A small battery vehicle steers with two idle wheels, one at each side of a swivelling frame. This part carries both wheels.

- The frame has a fixed cross tube, 200 mm long with a 20.4 mm bore. Datum: the tube's middle.
- Each wheel's hub is 60 mm long, runs from 100 to 160 mm from the datum and bears against the tube's end.
- Each hub holds two ball bearings with a 20 mm bore, one at each end.
- The wheels turn freely and must keep a little end play, below 1 mm in all.
- Load: up to 3 kN downward, which one wheel may carry alone on a bump.
- A wheel must come off with hand tools.
- Dry indoor floors; 300 a year.

One straight bar through the tube carries both wheels. It is C45 bright bar, 330 mm long, ground centreless to 19.95 mm over its whole length. That slips into the 20 mm bearings by hand and needs no separately turned seats.

The worst section is at the tube's end, 30 mm inside the wheel's centre: 3,000 N × 30 mm = 90 N m, or about 115 MPa in a 19.95 mm bar. Plain C45 carries that without hardening.

A circlip near each end holds the wheel, so pliers are enough to remove it. The grooves begin 160.2 mm from the middle, which with the circlips' own play in them leaves about 0.6 mm over both hubs. They lie outside the outer bearings, where the bar no longer bends, so their 19 mm floor costs no strength. Chamfers of 1 mm lead the bar into the bearings, and zinc plating keeps rust off.

The part in CadQuery (millimetres):

```python
"""Front axle."""

import cadquery as cq

FLOAT = 0.4  # end play before a circlip
FRONT_Y = 100
FRONT_HUB = 60
STEM_D = 19.95

end, clip = FRONT_Y + FRONT_HUB + 5, FRONT_Y + FRONT_HUB + FLOAT / 2
groove = cq.Workplane("XY", origin=(0, 0, clip)).circle(STEM_D / 2 + 1).circle(19 / 2).extrude(1.3)
axle = (
    cq.Workplane("XY")
    .circle(STEM_D / 2)
    .extrude(end, both=True)
    .edges("%CIRCLE and (<Z or >Z)")
    .chamfer(1)
    .cut(groove)
    .cut(groove.mirror("XY"))
)

result = axle
```
